- Fixed part of a small outrunner motor: it carries the bearings and the wound stator, and bolts to a quadcopter's arm.
- Datum: mounting face at z = 0, on the motor's axis.
- Arm: four M3 screws come from below and reach z = 3, at radius 8 on one line and 9.5 on the line across it.
- Bearings: two, 3 x 8 x 3 mm, at z = 0 to 3 and 6.5 to 9.5.
- Stator: bore 10.06 mm, from z = 5 to 10. Its coils hang down to z = 3.7.
- Rotor: a 27.8 mm ring turns above, its lower edge at z = 4.6.
- Load: 10 N of lift, which reaches the base through the lower bearing, and up to 0.14 N m.
- Air should reach the coils. Every gram counts.
- 4,000 a year.

The bearings must share one axis, and the stator must be true to it, so this is a turned part in 6061-T6, machined from both ends and then milled and tapped.

A 10 mm tube holds the stator, which rests on an 11 mm collar at z = 5. The bearings press into 7.99 mm seats from opposite ends. Between them the bore narrows to 7 mm, and that shoulder takes the 10 N of lift from the lower bearing.

The floor is 3.1 mm thick, enough for the screws' 3 mm, and stays 0.6 mm under the coils. It is milled away to a cross of 5.4 mm legs, which saves mass and lets air in; each M3 thread keeps 1.2 mm of metal on either side. The 5 mm corner radius of these cuts just misses the collar, so the lower bearing's seat stays whole. A thin rim joins the legs and ends 0.3 mm under the rotor.

The part in CadQuery (millimetres):

```python
"""Motor base."""

import cadquery as cq

MOTOR_D = 27.8
MOTOR_HOLES = [(8, 0), (0, 9.5), (-8, 0), (0, -9.5)]  # standard 16 x 19 M3 motor foot
BASE_FLOOR, BASE_RELIEF, BASE_H, BASE_RIM_D = 3.1, 3.3, 4.3, 24.6
BASE_LEG, BASE_RELIEF_R = 5.4, 5
TUBE_D, TUBE_COLLAR_D, TUBE_BORE, TUBE_TOP = 10, 11, 7, 9.5  # bearing tube
BEARING_D = 8
BEARING_W = 3
STATOR_Z = 5
BEARING_FIT = 0.01

relief = (
    cq.Workplane("XY")
    .rarray(MOTOR_D + BASE_LEG, MOTOR_D + BASE_LEG, 2, 2)
    .box(MOTOR_D, MOTOR_D, BASE_RELIEF, centered=(True, True, False))
    .edges("|Z")
    .fillet(BASE_RELIEF_R)
)
bore = cq.Workplane("XY").circle(TUBE_BORE / 2).extrude(TUBE_TOP)
for z in (0, TUBE_TOP - BEARING_W):
    bore = bore.union(
        cq.Workplane("XY", origin=(0, 0, z)).circle((BEARING_D - BEARING_FIT) / 2).extrude(BEARING_W)
    )
motor_holes = cq.Workplane("XY").pushPoints(MOTOR_HOLES).circle(1.5).extrude(TUBE_TOP)

base = (
    cq.Workplane("XY")
    .circle(MOTOR_D / 2)
    .extrude(BASE_H)
    .cut(cq.Workplane("XY", origin=(0, 0, BASE_FLOOR)).circle(BASE_RIM_D / 2).extrude(BASE_H))
    .union(cq.Workplane("XY").circle(TUBE_COLLAR_D / 2).extrude(STATOR_Z))
    .union(cq.Workplane("XY").circle(TUBE_D / 2).extrude(TUBE_TOP))
    .cut(relief)
    .cut(bore)
    .edges("%CIRCLE")
    .filter(
        lambda e: e.radius() <= TUBE_D / 2 + 0.01
        and e.IsClosed()
        and min(e.Center().z, TUBE_TOP - e.Center().z) < 0.01
    )
    .chamfer(0.3)
    .cut(motor_holes)
)

result = base
```
